The front of a slim three-key remote is one thin skin that the thumb presses through, finding each key by touch. It lies in a recess 38 × 84 mm with 4.5 mm corners, 0.25 mm deep. Take the middle of the recess's floor as the datum, with Y along the remote and Z outward.

Flat switches sit under it at X = 0 and Y = 31, 11 and −9 mm. Their 3 mm plungers reach Z = 0.35 mm and click at 1 N; they must not be held down at rest. An adhesive spacer bonds the skin from below. It is cut away in a 16 mm circle round each key, centred 1.2 mm nearer the −Y end. Total key force should be near 3 N.

It meets skin, dust and pockets. Yearly need: 60,000.

A skin that fills a 0.25 mm recess is a film job, not a moulding. I take 0.254 mm PC film, which forms more readily than polyester but stands fewer bends, draw it warm over a flat tool with three raised keys, and rout the outline.

The outline is 37.7 × 83.7 mm, which leaves 0.15 mm all round, and the surface ends flush with the rim, so there is no edge to lift in a pocket.

Each key is a flat-topped rise, 9.5 mm across and 0.4 mm high. The thumb can feel it, and its underside lies at Z = 0.4 mm, 0.05 mm clear of the plunger, so the switch is free at rest. Round each key the film is unbonded for about 2 mm on one side and 4.5 mm on the other, and that ring does the bending. I expect about 3 N with the switch; samples should confirm it, and show that the ring doesn't crack within the switch's life.

The model, in OpenSCAD:

```openscad
// Remote face.

$fn = 96;

remote_w = 40;
remote_l = 86;
remote_r = 5.5;
remote_rim = 1;
key_d = 9.5;
key_h = 0.4;
key_pitch = 20;
key_top = 12;
key_ys = [for (k = [0:2]) remote_l / 2 - key_top - k * key_pitch];
face_t = 0.254;  // stock 10 mil film
eps = 0.01;

module remote_outline(inset = 0) {
    offset(r = remote_r - inset)
        square([remote_w - 2 * remote_r, remote_l - 2 * remote_r], center = true);
}

// 45 degree cones, carried on down by eps below their base
module keys() {
    for (y = key_ys)
        translate([0, y, -eps])
            cylinder(h = key_h + eps, r1 = key_d / 2 + eps, r2 = key_d / 2 - key_h);
}

face_inset = remote_rim + 0.15;

difference() {
    union() {
        linear_extrude(face_t) remote_outline(face_inset);
        translate([0, 0, face_t]) keys();
    }
    keys();
}
```
